In a laser cutter, a drag chain leads cables and a hose to the moving gantry. Its lower run needs a bed along the chamber's left partition. Measure from the partition, the chain's underside and its fixed end pin.

- The chain is 41 mm wide and 19 high; its middle runs 27 mm from the partition. The lower run reaches up to 175 mm forward of the pin.
- The chain's end bracket takes two M4 screws, 20 mm apart, 18 mm behind the pin.
- Behind the bracket the lines run on in three lanes, 10 mm apart, and must be tied down.
- The partition has M4 nuts 27 mm up: 170 and 55 mm forward of the pin, 60 mm behind it.
- The gantry's beam passes 11 mm below the chain, and a bracket on it passes 66 mm from the partition.
- Chain and lines weigh under 0.5 kg.
- 300 a year.

The chain needs a level floor in a narrow space: the beam sweeps past 11 mm below, and a bracket 66 mm out. An angle of 2 mm DC01, laser-cut and folded once, fits. Its floor is 52 mm wide, which leaves 9 mm above the beam and 14 mm to the bracket.

The 35 mm leg stands up against the partition, since 9 mm underneath has no room for a leg with screws. Its three holes lie 27 mm above the floor, where a driver still reaches them over the 19 mm chain.

The tray is 390 mm long. It runs 200 mm forward of the pin, 25 mm more than the chain ever lies down, and 190 mm back. There, two rows of four slots leave three bridges each, one under every lane, for cable ties.

The chain's end is screwed to two pressed-in M4 nuts, because a thread cut in 2 mm of sheet would have fewer than three turns.

CAD program (CadQuery, mm):

```python
"""Chain tray, drawn where it sits in the cutter: x to the right, y rearward, z up.

The partition's face lies at x = -218, the chain's fixed end pin at y = 420 and its underside at z = 366.
"""

import cadquery as cq


def both(half, mid=0):
    return (mid - half, mid + half)


def row(count, pitch, mid=0):
    return [mid + (k - (count - 1) / 2) * pitch for k in range(count)]


CLEARANCE = {3: 3.4, 4: 4.5, 4.2: 4.5, 5: 5.5, 6: 6.6, 8: 9}
CLINCH = {3: (4.2, 6.35, 1.5), 4: (5.4, 7.9, 2)}  # self-clinching nuts for 2 mm sheet: hole, and diameter and height of the body
WALL = 2  # cabinet; bends have one thickness of inside radius
MID_X = 52  # middle of chamber, table and source
CHAMBER = both(270, MID_X)
TABLE_Y = 290
BLOCK_H = 28
BEAM_DEEP = 50
CARRIAGE_T = 15
SLIDE_T = 10
CHAIN_FOOT = 18
CHAIN_TRAY_Z = 366
CHAIN_TRAY_Y = (220, 610)
CHAIN_TRAY_W = 52
CHAIN_TRAY_H = 35
LANE = 10
TRAY_TIES = (115, 175)
HEAD_HALF = 24
NOZZLE_AHEAD = 2 * BLOCK_H + CARRIAGE_T + SLIDE_T + HEAD_HALF  # of the beam's face
SADDLE_MID = TABLE_Y + NOZZLE_AHEAD + BEAM_DEEP / 2  # at mid travel

x, z = CHAMBER[0], CHAIN_TRAY_Z - WALL

# Bent sheet
tray = (
    cq.Workplane("XZ", origin=(x, CHAIN_TRAY_Y[0], z))
    .moveTo(0, CHAIN_TRAY_H)
    .lineTo(0, 2 * WALL)
    .tangentArcPoint((2 * WALL, 0), relative=False)
    .lineTo(CHAIN_TRAY_W, 0)
    .lineTo(CHAIN_TRAY_W, WALL)
    .lineTo(2 * WALL, WALL)
    .tangentArcPoint((WALL, 2 * WALL), relative=False)
    .lineTo(WALL, CHAIN_TRAY_H)
    .close()
    .extrude(-(CHAIN_TRAY_Y[1] - CHAIN_TRAY_Y[0]))
)

# Clearance holes for the screws into the partition
screw_holes = (
    cq.Workplane("YZ", origin=(x, 0, 0))
    .pushPoints([(y, CHAIN_TRAY_Z + 27) for y in row(3, 115, 365)])
    .circle(CLEARANCE[4] / 2)
    .extrude(WALL)
)

# For clinch nuts, under the chain's fixed end
floor = cq.Workplane("XY", origin=(x + 27, SADDLE_MID, z))
nut_holes = (
    floor.pushPoints([(u, CHAIN_FOOT) for u in both(10)])
    .circle(CLINCH[4][0] / 2)
    .extrude(WALL)
)

# Bridges side by side, for cable ties
tie_slots = (
    floor.pushPoints([(u, back) for back in TRAY_TIES for u in row(4, LANE)])
    .rect(4, 6)
    .extrude(WALL)
)

result = tray.cut(screw_holes).cut(nut_holes).cut(tie_slots)
```
